- Seals the removable cap of a robot joint against dust and splashes, IP54.
- The joint's housing is a Ø100 barrel cut off at 15° to square. Its bore at the cut is Ø91.5 to Ø93, so the rim is at least 3.5 mm wide.
- The cap presses with a shoulder parallel to that rim, from about Ø95 to Ø100.5 seen along the barrel. Screws on fixed posts hold the shoulder 2 mm from the rim.
- A skirt on the cap surrounds the joint line. Its play round the Ø100 is 0.25 mm at the shoulder, and widens to about 0.45 mm at the skirt's edge.
- The cap comes off for service and goes back on.
- Needed: 2,000 a year.

The gap is fixed at 2 mm by the posts, so the seal must fill it without pushing hard on a plastic cap. Closed-cell foam 3 mm thick is squeezed by a third and takes up the unevenness of rim and cap.

A barrel cut at 15° has an oval rim. The gasket is therefore an ellipse, 100 mm across and 100 / cos 15° = 103.5 mm long, flush with the barrel's outside. A round ring would hang over the bore at one place and miss the rim at another.

It is 3.2 mm wide at the short axis. That leaves about 0.3 mm to the bore's edge where the rim is narrowest, and covers the whole width on which the cap presses.

The flat outline is cut from sheet with a steel-rule die, which is cheap to make and needs no draft.

CAD program (build123d, mm):

```python
"""Shoulder cap gasket."""

import math
from dataclasses import dataclass
from build123d import *

END_PLAY = 0.4  # behind the rear bearing and the output tube, for the stack of lengths
PITCH = {2: 0.4, 2.5: 0.45, 3: 0.5, 4: 0.7, 6: 1, 8: 0.5, 10: 0.75, 26: 1.5}  # from M8 up they are fine threads
SLANT = 15  # of the cap's rim
SLOPE = math.tan(math.radians(SLANT))
GASKET_T = 3
GASKET_W = 3.2
CHANNEL_WALL = 3
GEAR_BACK = -24.5
GEAR_GRIP = 6
REAR_T = 4
BEARING_LIP = 1.5
STACK_START, END_TURNS = -9, 4
TUBE_HUB_T = 2.2
TUBE_HUB_L = 13
TUBE_HUB_SINK = 5.5
TUBE_SOCKET = 8
OUTPUT_GRIP = 5.5
AIR_GAP = 0.5
READER_T = 2
CARRIER_Z = 15
CARRIER_T = 3
CARRIER_TOP = CARRIER_Z + CARRIER_T
ENCODER_HUB_L = 3.5
ENCODER_HUB_LIP = 0.8
ENCODER_HUB_Z = CARRIER_TOP + READER_T + AIR_GAP
TIE_POST_Y = 11.5


@dataclass(frozen=True)
class Module:
    """One size of joint. Round sizes are diameters; places are along the module's axes."""

    name: str
    barrel: float
    end: float  # the housing's output end
    gap: float  # the black seam beyond it
    branch: float
    rim: float  # where the cap's rim crosses the axis
    top: float
    crown: tuple  # radius of the cap's edge over the branch, and opposite it
    saddle: tuple  # the step in the barrel: lowest, highest, roundness
    post_circle: float
    post_angles: tuple
    flare: tuple  # where a tube's band ends: diameter, width of the band
    pilot: float
    recess: float
    tube_flange: float
    bolt: tuple  # thread, length, circle, keyhole
    hub: float
    gear: tuple  # catalogue size, outside, pitch circle, width of the teeth
    gear_screws: tuple  # count, length in the housing, length in the output flange
    motor: tuple  # outside, bore, length of the stack
    bearing: tuple  # number, bore, outside, width
    rotor_seat: float
    room: float  # behind the motor
    wave: tuple  # the brake's wave spring: thickness, N as fitted
    rating: tuple  # N m without end and at peaks (the lesser of the gear's limit and 72 % of motor x ratio), degrees a second

    neck = property(lambda m: m.barrel - 2)
    disc = property(lambda m: m.recess + 1)
    seam = property(lambda m: m.end - m.gap)
    face = property(lambda m: m.seam - m.recess)
    branch_face = property(lambda m: m.branch - m.recess)
    bolt_tap = property(lambda m: m.bolt[1] - m.disc + 2 * PITCH[m.bolt[0]])
    key = property(lambda m: m.bolt[0])
    gear_front = property(lambda m: m.end + 3)
    gear_output = property(lambda m: m.gear_front - 1)
    gear_circle = property(lambda m: m.gear[1] - 6)
    gear_angles = property(lambda m: [360 * (k + 0.5) / m.gear_screws[0] for k in range(m.gear_screws[0])])
    gear_seat = property(lambda m: GEAR_BACK - m.gear[3])
    gear_heads = property(lambda m: m.gear_seat + GEAR_GRIP - m.gear_screws[1])
    spline = property(lambda m: m.gear[1] - 12)
    output_circle = property(lambda m: m.hub - 8)
    output_seat = property(lambda m: m.gear_output + OUTPUT_GRIP - m.gear_screws[2])
    front_d = property(lambda m: m.spline - 3)
    front_circle = property(lambda m: m.spline - 10.5)
    o_ring = property(lambda m: m.gear[2] + 2)
    stack_end = property(lambda m: STACK_START + m.motor[2])
    throat = property(lambda m: m.motor[0] - 2)
    floor = property(lambda m: m.stack_end + END_TURNS + 2)
    deck = property(lambda m: m.floor + REAR_T)
    rear_bearing = property(lambda m: m.deck - BEARING_LIP - m.bearing[3])
    plate_circle = property(lambda m: m.room - 9)
    channel_x = property(lambda m: m.motor[0] / 2 + CHANNEL_WALL)
    tie_post = property(lambda m: (m.channel_x, TIE_POST_Y))
    lead_r = property(lambda m: (m.motor[0] + m.motor[1]) / 4 + 1)
    tube_start = property(lambda m: m.face + TUBE_HUB_SINK - TUBE_HUB_T + TUBE_HUB_L - TUBE_SOCKET)
    tube_length = property(lambda m: m.deck + ENCODER_HUB_Z + ENCODER_HUB_L - ENCODER_HUB_LIP - END_PLAY - m.tube_start)
    band = property(lambda m: min(m.gap, 6))


SHOULDER = Module(
    "Shoulder", barrel=100, end=-57.5, gap=9.5, branch=60, rim=38.5, top=68, crown=(4.5, 9.5), saddle=(-54.5, -31, 0.4),
    post_circle=83, post_angles=(45, 135, 225, 315), flare=(88, 6.5), pilot=93, recess=4, tube_flange=6,
    bolt=(4, 12, 81, 8.5), hub=70, gear=(20, 90, 51, 7.5), gear_screws=(12, 25, 16), motor=(70, 42, 20),
    bearing=(6804, 20, 32, 7), rotor_seat=23.5, room=91, wave=(0.5, 105), rating=(64, 107, 178))
m = SHOULDER

with BuildPart() as gasket:
    with BuildSketch():
        Ellipse(m.barrel / 2 * math.hypot(1, SLOPE), m.barrel / 2)
        Ellipse((m.barrel / 2 - GASKET_W) * math.hypot(1, SLOPE), m.barrel / 2 - GASKET_W, mode=Mode.SUBTRACT)
    extrude(amount=GASKET_T)

result = gasket.part
```
